Spray air has to cross the hollow insulating foot of an electrostatic gun, from an earthed plate to a manifold near 100 kV. The line stands in a push-in fitting for 10 mm tube; from the fitting's stop, its mouth is at 15 mm, a guide with a 10.3 hole at 126 to 132, and the manifold's 10.2 socket at 132 to 142. The socket holds a 10 × 1.5 O-ring in its first 2 mm, and must slide on and off the line at assembly. Each line carries up to 40 m³/h of free air at up to 6 bar. A gun has two, which makes 500 a year.

A straight piece of stock polyamide tube does this: it insulates, suits the push-in collet, and only has to be cut and bevelled.

I take 10 × 7 mm. At 6 bar, 40 m³/h of free air shrinks to 5.7 m³/h, which is 41 m/s in the 7 mm bore. Pressure on the sliding end pushes the tube down as a column with 47 N. Over the 111 mm between fitting and guide it would buckle at about 300 N, even with a modulus of only 1,000 MPa for moist polyamide.

The length is 141 mm, so the tip goes 9 mm into the socket and stops 1 mm short of its floor. The tip is bevelled at 20 degrees from 10 to 8.5 mm, which lets the O-ring ride up without being cut and still leaves half the wall at the end.

The part in CadQuery (millimetres):

```python
"""Air tube."""

import math
import cadquery as cq


class Hose:
    """A fluid line through the support: place, tube, the fitting at its foot, the bore in the plates and the thread for its hose."""

    def __init__(self, x, y, tube, bore, fitting, port, inlet):
        self.x = x
        self.y = y
        self.tube = tube
        self.bore = bore
        self.fitting = fitting
        self.port = port
        self.inlet = inlet


def tan(a): return math.tan(math.radians(a))


LEAD_IN = 20


def lead_in_length(d, mouth):
    return (mouth - d) / 2 / tan(LEAD_IN)


G_EIGHTH = (8.8, (9.728, 0.907, 8.5))  # ISO 228 G1/8 as in ISO 1179-1: drill, thread; there is room for hexagons of 14, and of 17 on the two airs
PILOT_PORT = (4.2, (5, 0.8, 7))  # M5, for fittings up to 12 across
LINES = {
    "paint": Hose(7, 0, 10, 4, 16, 4, G_EIGHTH),  # thick-walled, since the pressure on its sliding tip loads it as a column
    "dump": Hose(-20, -9, 8, 6, 14, 6, G_EIGHTH),
    "atomizing": Hose(13, 18, 10, 7, 16, 6.5, G_EIGHTH),
    "fan": Hose(13, -18, 10, 7, 16, 6.5, G_EIGHTH),
    "trigger": Hose(-4, 17, 6, 4, 12, 4, PILOT_PORT),
    "dump pilot": Hose(-20, 9, 6, 4, 12, 4, PILOT_PORT),
    "regulator pilot": Hose(24, 0, 4, 2.7, 9, 2.5, PILOT_PORT),
}
FITTING_L = 20
FITTING_GRIP = 15
SPIGOT_Z = 25
MANIFOLD_Z = 164
PILOT_Z = MANIFOLD_Z - 2
TUBE_Z = SPIGOT_Z + FITTING_L - FITTING_GRIP
TUBE_SOCKET = 10  # the tubes only slide into the manifold, so that it lifts off them
TUBE_L = PILOT_Z + TUBE_SOCKET - 1 - TUBE_Z
TUBE_BEVEL = 0.75  # the most that a tip loses a side


def half_section(outside, inside):
    """Half a turned section from (diameter, z) corners with rising z."""
    corners = [*outside, *inside[::-1]]
    return cq.Workplane("XZ").polyline([(d / 2, z) for d, z in corners]).close()


def tube_outside(line):
    """The tip is bevelled over half the wall at most, for its O-ring."""
    tip = max((line.tube + line.bore) / 2, line.tube - 2 * TUBE_BEVEL)
    return [(line.tube, 0), (line.tube, TUBE_L - lead_in_length(tip, line.tube)), (tip, TUBE_L)]


line = LINES["fan"]

tube = half_section(tube_outside(line), [(line.bore, 0), (line.bore, TUBE_L)]).revolve(360, (0, 0), (0, 1))

result = tube
```
